Holds down the backup battery of a window cleaning robot, which may fall and be caught by a rope.
- Battery: 30 x 46 x 25 mm, 62 g, in a cradle that stops it sideways.
- Foam pad on top of it: 24 x 38 x 2 mm, the 38 along the battery's length. It must be squeezed by 0.6 mm, and then presses back with 40 kPa.
- Two bosses stand beyond the battery's ends, 60 mm apart on its centre line. Their tops are level with the squeezed foam, and each has a pilot hole for a 2.9 mm self-tapping screw.
- The rope's catch slows the robot at 650 m/s², in any direction.
- The battery must come out for replacement.
- 0 to 40 °C; 50,000 a year.

The catch throws the battery against the strap with 0.062 kg x 650 m/s² = 40 N. The foam under a 12 mm wide strap already presses on it with 12 x 38 mm² x 40 kPa = 18 N. The two don't fully add, since the battery bears less on what lies beneath it as it presses up, but their sum is a safe limit: 58 N, spread over 38 mm of a 60 mm span, which bends the middle with about 600 N mm.

The catch's 40 N alone would give a flat ABS strap 1.8 mm thick some 63 MPa, and break it. At 58 N it would see 92 MPa. Two ribs 5.5 mm high along its upper side bring that down to about 18 MPa. They stand 9 mm apart, so the screw heads fit between them.

The underside is flat and rests on both bosses, which sets the foam's squeeze without any adjustment. The ends are round, with 3.4 mm holes, and two screws free the battery. The shape draws straight out of a simple mould.

The model, in FreeCAD:

```python
"""Battery strap."""

import math
import FreeCAD as App
import Part
from FreeCAD import Vector

THIN_WALL = 1.8
DRAFT = 1
CLEAR_R = 1.7
STRAP_SPAN, STRAP_W, STRAP_RIB = 60, 12, 5.5


def lean(height, draft=DRAFT):
    return abs(height) * math.tan(math.radians(draft))


def blade(x0, x1, width, tip, root, draft=0.7):
    """A straight drafted rib from x0 to x1, of that width along y, both at its tip."""
    rings = []
    for z, g in ((tip, 0), (root, lean(tip - root, draft))):
        corners = [
            Vector(x0 - g, -width / 2 - g, z),
            Vector(x1 + g, -width / 2 - g, z),
            Vector(x1 + g, width / 2 + g, z),
            Vector(x0 - g, width / 2 + g, z),
        ]
        rings.append(Part.makePolygon(corners + corners[:1]))
    return Part.makeLoft(rings, True, True)


r, y = STRAP_W / 2, STRAP_SPAN / 2
outline = Part.Wire([
    Part.LineSegment(Vector(r, -y, 0), Vector(r, y, 0)).toShape(),
    Part.Arc(Vector(r, y, 0), Vector(0, y + r, 0), Vector(-r, y, 0)).toShape(),
    Part.LineSegment(Vector(-r, y, 0), Vector(-r, -y, 0)).toShape(),
    Part.Arc(Vector(-r, -y, 0), Vector(0, -y - r, 0), Vector(r, -y, 0)).toShape(),
])
strap = Part.Face(outline).extrude(Vector(0, 0, THIN_WALL))
for hole_y in (-y, y):
    strap = strap.cut(Part.makeCylinder(CLEAR_R, THIN_WALL + 2, Vector(0, hole_y, -1)))

rib = blade(-0.7, 0.7, STRAP_SPAN + 4, THIN_WALL + STRAP_RIB, THIN_WALL)
rib_x = (STRAP_W - 3) / 2
strap = strap.multiFuse([rib.translated(Vector(x, 0, 0)) for x in (-rib_x, rib_x)])

result = strap.removeSplitter()
Part.show(result)
```
